A pool robot has a blind pocket on each side of its underside, 20 mm above the pool floor. We need the cover for it: one that lets the pocket flood and drain but keeps gravel out. The pocket's mouth is 74 × 29 mm. Its roof is 13 mm above the mouth and 2.5 mm thick, with two slots, each 3.4 mm along the pocket and 9 mm across, centred 33 mm either side of the middle. The cover must lie inside the mouth, go on from below by hand without tools or loose fasteners, and survive chlorinated water and the odd scrape. Make 120,000 a year.

With no loose fasteners allowed, the two roof slots have to hold it. I mould a 2 mm ABS plate, 73.4 × 28.4 mm, which leaves 0.3 mm all round in the mouth. It has 27 windows of 4 × 6.5 mm for the water.

Two legs, 1.8 mm thick and 8 mm wide, pass through the slots. Each has an outward barb that catches 0.45 mm over the roof's upper face. Over 13.5 mm of free leg, that deflection strains the root by 1.5 × 1.8 × 0.45 / 13.5² = 0.7%, which ABS takes easily. Four short ribs beside the legs reach 13 mm up and bear on the roof, so a scrape from below can't push the plate in. Two slides in the mould free the barbs.

The model, in FreeCAD:

```python
"""Floor grid."""

import FreeCAD as App
import Part
from FreeCAD import Vector
from math import radians, tan

WALL = 2.5
DRAFT = 0.6
BARB = 0.6
FLOOR = 20
GRID_X0, GRID_X1, GRID_Y0, GRID_Y1, POCKET_ROOF = 152, 226, 110.5, 139.5, 33
GRID_LEGS = (GRID_X0 + 4, GRID_X1 - 4)
SHEET = 2


def rect(x0, x1, y0, y1, z):
    return Part.makePolygon([Vector(x0, y0, z), Vector(x1, y0, z), Vector(x1, y1, z), Vector(x0, y1, z), Vector(x0, y0, z)])


def block(x0, x1, y0, y1, start, end, draft=DRAFT):
    """The rectangle at start, drawn to end and narrowing on its way by the draft."""
    d = abs(end - start) * tan(radians(draft))
    return Part.makeLoft([rect(x0, x1, y0, y1, start), rect(x0 + d, x1 - d, y0 + d, y1 - d, end)], True, True)


def rounded_plate(x, y, length, width, r):
    """A plate of the sheet's thickness, centred on x, y, with rounded corners."""
    plate = Part.makeBox(length, width, SHEET, Vector(x - length / 2, y - width / 2, 0))
    return plate.makeFillet(r, [e for e in plate.Edges if e.BoundBox.ZLength > SHEET / 2])


def rib(x, y0, y1, root, tip, thick):
    """A straight rib along y, of that thickness at its tip."""
    return block(x - thick / 2, x + thick / 2, y0, y1, tip, root, -DRAFT)


def snap_leg(face, thick, wide, root, catch):
    """A leg from root up past catch. Its barb stands on the side x = face, away from the leg's thickness."""
    leg = block(face - thick, face, -wide / 2, wide / 2, root, catch + 3)
    tooth = [(face - 0.5, catch), (face + BARB, catch), (face + BARB, catch + 0.6), (face - 0.5, catch + 2.9)]
    profile = Part.makePolygon([Vector(x, 0.5 - wide / 2, z) for x, z in tooth + tooth[:1]])
    return leg.fuse(Part.Face(profile).extrude(Vector(0, wide - 1, 0)))


half_x, half_y = (GRID_X1 - GRID_X0) / 2 - 0.3, (GRID_Y1 - GRID_Y0) / 2 - 0.3
leg = (GRID_LEGS[1] - GRID_LEGS[0]) / 2

grid = rounded_plate(0, 0, 2 * half_x, 2 * half_y, 1)
grid = grid.cut([rounded_plate(7 * i, 9 * j, 4, 6.5, 0.8) for i in range(-4, 5) for j in (-1, 0, 1)])

# legs that snap through the pocket's roof, and feet that bear on it
snap = snap_leg(leg + 1.55, 1.8, 8, SHEET, POCKET_ROOF + WALL - FLOOR + 0.05)
legs = [snap, snap.rotated(Vector(0, 0, 0), Vector(0, 0, 1), 180)]
feet = [rib(s * leg, y0, y0 + 5, SHEET, POCKET_ROOF - FLOOR, 1.4) for s in (-1, 1) for y0 in (-12, 7)]

result = grid.fuse(legs + feet).removeSplitter()
Part.show(result)
```
